An autosampler lifts its probe through this rod, which lies along the arm and is turned by a motor at the rear. A pulley slides along it and takes its turning at any place.

- Overall 332.4 mm, between the motor's socket and the arm's front.
- Pulley and socket have hexagons 4.05 mm across flats. The pulley's is 8 mm long; the socket covers the rod's last 15 mm.
- A plain bearing at the front: bore 3.6 mm, 10.5 mm long.
- A spring ball in the socket, 6 mm from the rod's rear end, must hold the rod in.
- The pulley's middle comes within 61 mm of the rod's rear end and may stand 0.3 mm off the socket's axis.
- 0.097 N m at most, 463 rpm; the probe's belt, 32 mm a turn, may lag 0.1 mm.
- Drawn out forwards by hand, once the arm's front is opened. Drips of solvent. 400 a year.

Hexagon bar 4 mm across flats drives and slides at once, with no key or pin. In 303 stainless it turns well and stands the drips. Over 276 mm, 97 N mm twists it about 0.8 degrees, or 0.07 mm at the belt.

Play comes on top, and left alone it would miss the 0.1 mm. In a hexagon 0.05 mm wider the rod turns 2.53 degrees from one stop to the other. Socket and pulley together lose 5.06 degrees at each reversal, or 5.06 / 360 × 32 = 0.45 mm at the belt. A closer fit is no cure: the 0.03 mm that the twist leaves asks for 0.003 mm of play, too tight to slide. So the play stays, and I ask the controller's designer to end every move of the probe, homing too, with at least 1 mm downwards. Homing meets the top stop upwards, on the hexagons' other sides, so the way down from there must be longer by the 0.45 mm, as measured on each machine. With both settings the same sides of the hexagons bear at the end of every move, and only the twist is left: 0.07 mm of the 0.1 mm allowed.

Off-line running settles the rear end. A full 15 mm of hexagon with 0.05 mm play leans only 0.19 degrees, where 0.3 mm over 61 mm asks for 0.28. So I turn a neck of 3.2 mm, from 5.25 to 16.5 mm from the end. The short head left behind it can swivel, and the spring ball drops in behind the head. The neck sees 97 × 16 / (π × 3.2³) = 15 MPa.

A small cone on the tip finds the hexagons. The front is a 3.45 mm pin, with a groove for a fingernail.

The part in OpenSCAD (millimetres):

```openscad
// Control rod. Its front end is at z = 0 and its rear end at z = 332.4; ROD_NECK is measured from the rear end.

$fn = 96;

// the control rod
HEX = 4;
ROD_L = 332.4;
ROD_PIN = 3.45;
ROD_PIN_L = 10.4;
ROD_NECK_D = 3.2;
ROD_NECK = [5.25, 16.5];
ROD_GRIP_D = 2.4;
ROD_GRIP = [1.2, 2.7];  // from its front end

// A body of revolution about z from [diameter, z] points.
module turned(profile) {
    rotate_extrude()
        polygon([for (p = profile) [p[0] / 2, p[1]]]);
}

// The turned ends of the control rod: a pin with a groove to pull it by at the front;
// a neck and a short head at the rear, which swivels in the socket.
over = 2 * HEX;
head = ROD_L - ROD_NECK[0];
neck = ROD_L - ROD_NECK[1];
rod_profile = [
    [0, 0],
    [ROD_PIN - 0.8, 0],
    [ROD_PIN, 0.4],
    [ROD_PIN, ROD_GRIP[0]],
    [ROD_GRIP_D, ROD_GRIP[0]],
    [ROD_GRIP_D, ROD_GRIP[1]],
    [ROD_PIN, ROD_GRIP[1]],
    [ROD_PIN, ROD_PIN_L],
    [over, ROD_PIN_L],
    [over, neck],
    [ROD_NECK_D, neck],
    [ROD_NECK_D, head],
    [over, head],
    [over, ROD_L - 2.5],
    [HEX - 1, ROD_L],
    [0, ROD_L]
];

intersection() {
    linear_extrude(ROD_L)
        circle(r = HEX / 2 / cos(30), $fn = 6);
    turned(rod_profile);
}
```
